The base is the fixed foot of a welding robot. Datum: turning axis at the underside, x forward, y left, mm.

- Below: a pedestal with eight M20 threads at (±183, ±142) and (±142, ±183); 12 mm dowels at (163, −163) and (−163, 163).
- Above: a reducer's fixed face at z 110, spigot 236 h7, twelve M16 threads on a 176 circle, grease outlet 8 at (0, 100).
- The reducer's case turns above z 118 out to radius 140, its screw heads above z 128 out to radius 167 and its flange above z 140 out to radius 173.5; a turning skirt starts at z 148.
- Cables: an 80 mm way on the axis, leaving rearward.
- Rear: connector box at x −235, M6 at y ±80, z 25 and 95; two M6 earth screws at y −86, z 48 and 72.
- Stop block at (−217, 0, 121): M12 at y ±20, 16 mm dowel between.
- Two water bulkheads on the left, near the rear.
- Loads: 11,500 N m tilting, 4,900 N m about the axis; in an overrun at speed, up to 90 kN on the stop block, which then crumples.
- Craned and forklifted; shop floor, IP54; 800 a year.

Tilting and turning loads both go from a 176 mm screw circle out to the M20 bolts in the pedestal, so the base is a stiff round bell on a square foot. Ductile iron, sand cast round one core, suits 800 a year; outside walls have about 1.5° of draft or more.

The roof is 31 mm thick, and 28 under its screw heads. Its M16 screws enter from below and each sees about 2 × 11,500 / (12 × 0.088) = 22 kN. The walls are about 27 mm thick, and the foot is 25 mm under its bolt heads. A recess 4 mm deep centres the reducer.

The hollow bell opens into a rear duct for the cables, and the water fittings pass through the duct's side. The stop has its own cast seat, since it takes 4,900 / 0.217 = 23 kN at the drive's peak torque, and up to 90 kN in an overrun at speed, before the block crumples. A drilled way leads old grease to a plug on the left.

Twelve low lugs guard the turning screw heads and end 4 mm under the skirt. Pads on both sides carry M16 threads for lifting forks.

CAD program (FreeCAD, mm):

```python
"""Base."""

import math
import FreeCAD as App
import Part
from FreeCAD import Vector

STOCK = 3  # machining stock on castings
LEAD = 0.5  # lead-in chamfer
PITCH = {6: 1, 12: 1.75, 16: 2}
CLEAR = {16: 17.5, 20: 22}
DRILL_POINT = 140
DRAFT = 1.5  # degrees, on castings that are moulded from a pattern
PLUG_D, PLUG_PITCH, PLUG_L, PLUG_COLLAR = 10, 1, 8, (14, 3)  # grease plugs: DIN 908
# hollow cycloidal reducer RV-200C, 1960 N m
R1_CARRIER, R1_OUT_SCREWS, R1_GREASE = 118, (12, 16, 88), (8, 100)
GUIDE_TUBE = (40, 45, 158)  # inner and outer radius, length
FOOT, FOOT_H = 215, 25
ANCHOR = (183, 142)
J1_FACE = 110
DUCT_X = -235
DUCT_SIDE, WATER_SEAT, WATER_AT = 70, 93, [(-213, 70), (-175, 70)]
STOP_PITCH = 40
STOP_DOWEL = (16, 32)
J1_STOP_R, J1_STOP_Z = 217, 121
WAY = {"+x": Vector(1, 0, 0), "-x": Vector(-1, 0, 0), "+y": Vector(0, 1, 0), "-y": Vector(0, -1, 0), "+z": Vector(0, 0, 1), "-z": Vector(0, 0, -1)}


def polar(r, angle):
    return r * math.cos(math.radians(angle)), r * math.sin(math.radians(angle))


def point(axis, across, along):
    """A point from its place along an axis and its other two coordinates."""
    u, v = across
    if axis == "x":
        return Vector(along, u, v)
    if axis == "y":
        return Vector(u, along, v)
    return Vector(u, v, along)


def on(axis, places, along):
    return [point(axis, p, along) for p in places]


def circle(screws):
    """The places of a screw circle; they straddle the first axis."""
    count, _, radius = screws
    return [polar(radius, 180 / count + 360 * k / count) for k in range(count)]


def corners(width, height, centre=(0, 0)):
    return [(centre[0] + u * width / 2, centre[1] + v * height / 2) for u in (-1, 1) for v in (-1, 1)]


def facing(origin, way):
    """The place whose z points that way."""
    x, z = WAY["+y" if way[1] == "x" else "+x"], WAY[way]
    return App.Placement(Vector(origin), App.Rotation(x, z.cross(x), z))


def rect(u0, u1, v0, v1, r=0):
    return [(u0, v0, r), (u1, v0, r), (u1, v1, r), (u0, v1, r)]


def path(points, x_dir=WAY["+x"], y_dir=WAY["+y"], origin=Vector(0, 0, 0)):
    """Lines through (u, v) or (u, v, corner radius)."""
    spots, runs = [origin + x_dir * p[0] + y_dir * p[1] for p in points], []
    for k, p in enumerate(points):
        here, r = spots[k], p[2] if len(p) > 2 else 0
        if not r:
            runs.append([here])
            continue
        a, b = (spots[k - 1] - here).normalize(), (spots[(k + 1) % len(spots)] - here).normalize()
        half = a.getAngle(b) / 2
        runs.append([here + a * (r / math.tan(half)), here + (a + b).normalize() * (r / math.sin(half) - r), here + b * (r / math.tan(half))])
    edges = []
    for k, run in enumerate(runs):
        if len(run) == 3:
            edges.append(Part.Arc(*run).toShape())
        ahead = runs[(k + 1) % len(runs)][0]
        if (ahead - run[-1]).Length > 1e-6:
            edges.append(Part.LineSegment(run[-1], ahead).toShape())
    return Part.Wire(edges)


def inset(points, distance):
    """Moves a convex outline of (u, v, corner radius) inwards; its round corners stay concentric."""
    spots, moved = [Vector(u, v, 0) for u, v, _ in points], []
    for k, here in enumerate(spots):
        a, b = (spots[k - 1] - here).normalize(), (spots[(k + 1) % len(spots)] - here).normalize()
        p = here + (a + b).normalize() * (distance / math.sin(a.getAngle(b) / 2))
        moved.append((p.x, p.y, points[k][2] - distance))
    return moved


def slab(axis, outline, a, b, edge=0, draft=0):
    """Extrudes an outline along an axis from a to b; edge rounds the rim at b, and draft narrows it."""
    way = WAY["+" + axis]
    x_dir, y_dir = (WAY["+y"], WAY["+z"]) if axis == "x" else (WAY["+x"], WAY["+y"])
    start = path(outline, x_dir, y_dir, way * a)
    if draft:
        narrowed = inset(outline, abs(b - a) * math.tan(math.radians(draft)))
        solid = Part.makeLoft([start, path(narrowed, x_dir, y_dir, way * b)], True, True)
    else:
        solid = Part.Face(start).extrude(way * (b - a))
    if edge:
        rim = max(solid.Faces, key=lambda f: f.CenterOfMass.dot(way) * (1 if b > a else -1))
        solid = solid.makeFillet(edge, rim.Edges)
    return solid


def drafted_block(x0, x1, y0, y1, z0, z1):
    """A block with sharp corners that the draft narrows towards z1."""
    t = (z1 - z0) * math.tan(math.radians(DRAFT))
    wedge = Part.makeWedge(x0, z0, -y1, -y1 + t, x0 + t, x1, z1, -y0, -y0 - t, x1 - t)  # it narrows along y
    return wedge.rotated(Vector(0, 0, 0), WAY["+x"], 90)


def turned(profile, out="-x"):
    """Revolves a profile of (radius, height) or (radius, height, corner radius) about z."""
    return Part.Face(path(profile, WAY[out], WAY["+z"])).revolve(Vector(0, 0, 0), WAY["+z"], 360)


def placed(tool, way, at):
    return [tool.transformed(facing(p, way).toMatrix()) for p in at]


def drill_tip(r, depth):
    return [(0, -depth - r / math.tan(math.radians(DRILL_POINT / 2))), (r, -depth)]


def drilled(way, at, d, depth):
    return placed(turned([*drill_tip(d / 2, depth), (d / 2, 1), (0, 1)], "+x"), way, at)


def tapped(way, at, d, depth, fine=0):
    """fine: the pitch, if it isn't coarse"""
    pitch = fine or PITCH[d]
    r = (d - pitch) / 2
    return placed(turned([*drill_tip(r, depth + 3 * pitch), (r, -depth), (d / 2, -depth), (d / 2, 1), (0, 1)], "+x"), way, at)


def bored(way, at, d, depth):
    """H7, flat-bottomed, with a lead-in"""
    return placed(turned([(0, -depth), (d / 2, -depth), (d / 2, -LEAD), (d / 2 + LEAD, 0), (0, 0)], "+x"), way, at)


def sunk(way, at, d, height):
    """counterbore or spot face"""
    return placed(turned(rect(0, d / 2, 0, height), "+x"), way, at)


def seat(way, at, inner, outer, height, mouth=0):
    """a ring face and its walls; mouth: height of the pilot's lead-in"""
    profile = rect(inner, outer, 0, height)
    if mouth:
        profile = [(inner, 0), (outer, 0), (outer, mouth - 2 * LEAD), (outer + 2 * LEAD, mouth), (outer, mouth), (outer, height), (inner, height)]
    return placed(turned(profile, "+x"), way, at)


def faced(way, at, width, length, height):
    return placed(slab("z", rect(-width / 2, width / 2, -length / 2, length / 2, 10), 0, height), way, at)


ANCHORS = corners(2 * ANCHOR[0], 2 * ANCHOR[1]) + corners(2 * ANCHOR[1], 2 * ANCHOR[0])
BASE_DOWELS = [(163, -163), (-163, 163)]


def both_sides(half):
    return half + [(x, -y, r) for x, y, r in half[::-1]]


J1_STOP = (-J1_STOP_R, 0, J1_STOP_Z)
STOP_HOLES = [(-J1_STOP_R, -STOP_PITCH / 2, J1_STOP_Z), (-J1_STOP_R, STOP_PITCH / 2, J1_STOP_Z)]
J1_OUTLET = (0, 188, 97)
BOX_SCREWS, EARTH_SCREWS = corners(160, 70, (0, 60)), [(-86, 48), (-86, 72)]
LIFTING_SCREWS = [(-18, 44), (18, 44)]


def base_casting():
    foot = both_sides([(-FOOT + 2, -160, 20), (-160, -FOOT + 2, 20), (160, -FOOT + 2, 20), (FOOT - 2, -160, 20)])
    # for the lifting forks
    pads = slab("x", [(-FOOT - 5, -STOCK), (FOOT + 5, -STOCK), (FOOT + STOCK, 76, 5), (170, 104), (-170, 104), (-FOOT - STOCK, 76, 5)], -80, 80)
    pads = pads.common(drafted_block(-76, 76, -300, 300, -STOCK, 110))

    duct = slab("x", [(-105.5, -STOCK), (105.5, -STOCK), (102.5, 112, 12), (-102.5, 112, 12)], -150, DUCT_X - 10)
    duct = duct.common(drafted_block(DUCT_X - 5, 0, -120, 120, -STOCK, 120))

    lug = turned([(177.5, 120), (189, 120), (188, 144, 3), (178.2, 144, 3)])
    lug = lug.common(drafted_block(150, 200, -29, 29, 120, 150))

    piece = slab("z", foot, -STOCK, FOOT_H + 2, edge=4, draft=DRAFT)
    piece = piece.multiFuse([
        turned([(0, 0), (204, 0), (204, 25), (194, 36, 14), (190, 126, 3), (0, 126)]),
        *(lug.rotated(Vector(0, 0, 0), WAY["+z"], angle) for angle in range(15, 360, 30)),  # guard lugs round the reducer's screws
        pads,
        duct,
        slab("z", rect(-235, -197, -41, 41, 6), 100, J1_STOP_Z + STOCK, draft=DRAFT)])
    piece = piece.cut(turned([
        (0, -10), (168, -10), (165, 79, 12), (GUIDE_TUBE[0], 79, 24), (GUIDE_TUBE[0], J1_FACE + STOCK), (R1_CARRIER - STOCK, J1_FACE + STOCK), (R1_CARRIER - STOCK, J1_FACE + 7),
        (130, J1_FACE + 7), (133, 108, 3), (174, 108, 6), (175, 150), (0, 150)]))
    piece = piece.cut(slab("x", rect(-DUCT_SIDE, DUCT_SIDE, -30, 88, 6), -160, -250))
    piece = piece.cut(slab("x", rect(-DUCT_SIDE, DUCT_SIDE, -30, 76, 6), -140, -180))
    return piece.removeSplitter()


BASE_CUTS = [
    # sole
    *faced("-z", [(-10, 0, 0)], 490, 470, STOCK + 2),
    # carrier screw seats and holes
    *sunk("-z", on("z", circle(R1_OUT_SCREWS), 82), 28, STOCK + 1),
    *drilled("-z", on("z", circle(R1_OUT_SCREWS), 82), CLEAR[16], 32),
    # pilot rim
    *seat("+z", [(0, 0, J1_FACE + 4)], 110, 134, STOCK),
    # J1 carrier seat
    *seat("+z", [(0, 0, J1_FACE)], 36, R1_CARRIER, 8, 4),
    # anchor seats and holes
    *sunk("+z", on("z", ANCHORS, FOOT_H), 38, STOCK),
    *drilled("-z", on("z", ANCHORS, 0), CLEAR[20], FOOT_H + STOCK),
    # dowel holes
    *bored("-z", on("z", BASE_DOWELS, 0), 12, FOOT_H + STOCK),
    # stop seat, J1 stop threads and dowel hole
    *faced("+z", [J1_STOP], 46, 96, STOCK),
    *tapped("+z", STOP_HOLES, 12, 25),
    *bored("+z", [J1_STOP], STOP_DOWEL[0], STOP_DOWEL[1] / 2),
    # duct face
    *faced("-x", [(DUCT_X, 0, 68)], 240, 160, STOCK + 2),
    # box threads
    *tapped("-x", on("x", BOX_SCREWS + EARTH_SCREWS, DUCT_X), 6, 14)]
for way, y in (("-y", -FOOT), ("+y", FOOT)):
    # lifting pad and threads
    BASE_CUTS += faced(way, [(0, y, 42)], 170, 110, STOCK + 2)
    BASE_CUTS += tapped(way, on("y", LIFTING_SCREWS, y), 16, 24)
BASE_CUTS += [
    # water coupling seats and bulkhead holes
    *sunk("+y", on("y", WATER_AT, WATER_SEAT), 28, 16),
    *drilled("+y", on("y", WATER_AT, WATER_SEAT), 13, WATER_SEAT - DUCT_SIDE + 2),
    # the spot face and thread of the J1 outlet's grease plug, and its way into the gear case
    *sunk("+y", [J1_OUTLET], PLUG_COLLAR[0] + 2, 12),
    *tapped("+y", [J1_OUTLET], PLUG_D, PLUG_L + 2, PLUG_PITCH),
    *drilled("+y", [J1_OUTLET], R1_GREASE[0], J1_OUTLET[1] - R1_GREASE[1]),
    # J1 carrier grease way
    *drilled("+z", [(0, R1_GREASE[1], J1_FACE)], R1_GREASE[0], J1_FACE - J1_OUTLET[2])]

casting = base_casting()

result = casting.cut(BASE_CUTS).removeSplitter()
Part.show(result)
```
